Four small bearings on each telescope mount, 800 a year, let an aluminium drive carrier swing about 2.4 degrees on steel cone points without any play. Each sits in a 9 mm hole, 6 mm deep, in the carrier's end face, and receives a 60 degree point that is 6 mm across where it enters and blunt at 2.85 mm; the fixed wall beyond stands 2 mm from the carrier's face. The points are set with 300 N, and the carrier's end faces stand 134 mm apart. At the drive's peak a thrust of about 950 N acts parallel to the swing axis but 64.5 mm to one side of it, and 1080 N more presses midway between the points, square to both the axis and that offset. The joint is greased and works from -20 to 40 °C.

A steel point swinging slightly under steady load wants a partner that wears better than aluminium. Phosphor bronze serves, if it is hard-drawn. The thrust's offset loads each point sideways with 950 × 64.5 / 134 = 457 N, and half of the 1080 N acts square to that: together √(457² + 540²) = 707 N. The far cone turns this into an end load of 707 × tan 30° = 408 N, so the near one bears 950 + 408 = 1358 N along the axis. On a projected contact area of π/4 × (6² - 2.85²) = 22 mm² that is 62 MPa. The sideways load adds up to 707 / (π/2 × 4.43 × 2.73) = 37 MPa on one flank, over a mean diameter of 4.43 mm and a depth of 2.73 mm. The peak is thus about 100 MPa, where hard-drawn phosphor bronze yields only above 300 MPa.

The 60 degree cone matches the point and opens to 6 mm at the face. It runs out into a 2.5 mm hole, so the blunt tip never bottoms and the flanks alone locate the carrier.

The body is 9.04 mm across, a press fit in the 9 mm hole, and 5 mm long, which leaves 1 mm free at the bottom. That way the flange seats, not the end. The flange is 11 mm across and 1 mm thick: it passes the thrust to the carrier's face and uses half of the 2 mm gap.

Seat and cone are turned in one chucking, to keep them concentric.

The model, in build123d:

```python
"""Pivot cup. z = 0 is the flange's outer face, 1 mm outside the carrier's face; the body points to -z."""

import math
from build123d import *

LEAD_IN = 0.5
PRESS = 0.02
CONE_D = 6
CONE_TIP = 2.5
CONE_ANGLE = 60
CUP_D = 9
CUP_L = 5
CUP_FLANGE_D = 11
CUP_FLANGE_T = 1


def outline(*corners):
    """A face from corners (x, y, fillet, radius of the arc that leads to the next corner)."""
    corners = [(*c, 0, 0)[:4] for c in corners]
    with BuildSketch(mode=Mode.PRIVATE) as shape:
        with BuildLine():
            for a, b in zip(corners, corners[1:] + corners[:1]):
                RadiusArc(a[:2], b[:2], a[3]) if a[3] else Line(a[:2], b[:2])
        make_face()
        for x, y, r, _ in corners:
            if r:
                fillet(shape.vertices().sort_by_distance((x, y, 0))[0], r)
    return shape.sketch


def section(profile):
    """A face from corners (radius, z, chamfer); a negative chamfer is a radius."""
    corners = []
    for before, (r, z, *edge), after in zip(profile[-1:] + profile, profile, profile[1:] + profile[:1]):
        if edge and edge[0] > 0:
            corners += [(r + (p[0] - r) * edge[0] / math.dist(p[:2], (r, z)), z + (p[1] - z) * edge[0] / math.dist(p[:2], (r, z))) for p in (before, after)]
        else:
            corners.append((r, z, -edge[0] if edge else 0))
    return outline(*corners)


def turned(profile):
    revolve(Plane.XZ * section(profile), Axis.Z)


CONE_SLOPE = math.tan(math.radians(CONE_ANGLE / 2))
CONE_L = (CONE_D - CONE_TIP) / 2 / CONE_SLOPE
PIVOT_CUP = [(CONE_TIP / 2, -CUP_FLANGE_T - CUP_L), (CUP_D / 2 + PRESS, -CUP_FLANGE_T - CUP_L, LEAD_IN), (CUP_D / 2 + PRESS, -CUP_FLANGE_T), (CUP_FLANGE_D / 2, -CUP_FLANGE_T), (CUP_FLANGE_D / 2, 0),
             (CONE_D / 2, 0), (CONE_TIP / 2, -CONE_L)]

with BuildPart() as cup:
    turned(PIVOT_CUP)

result = cup.part
```
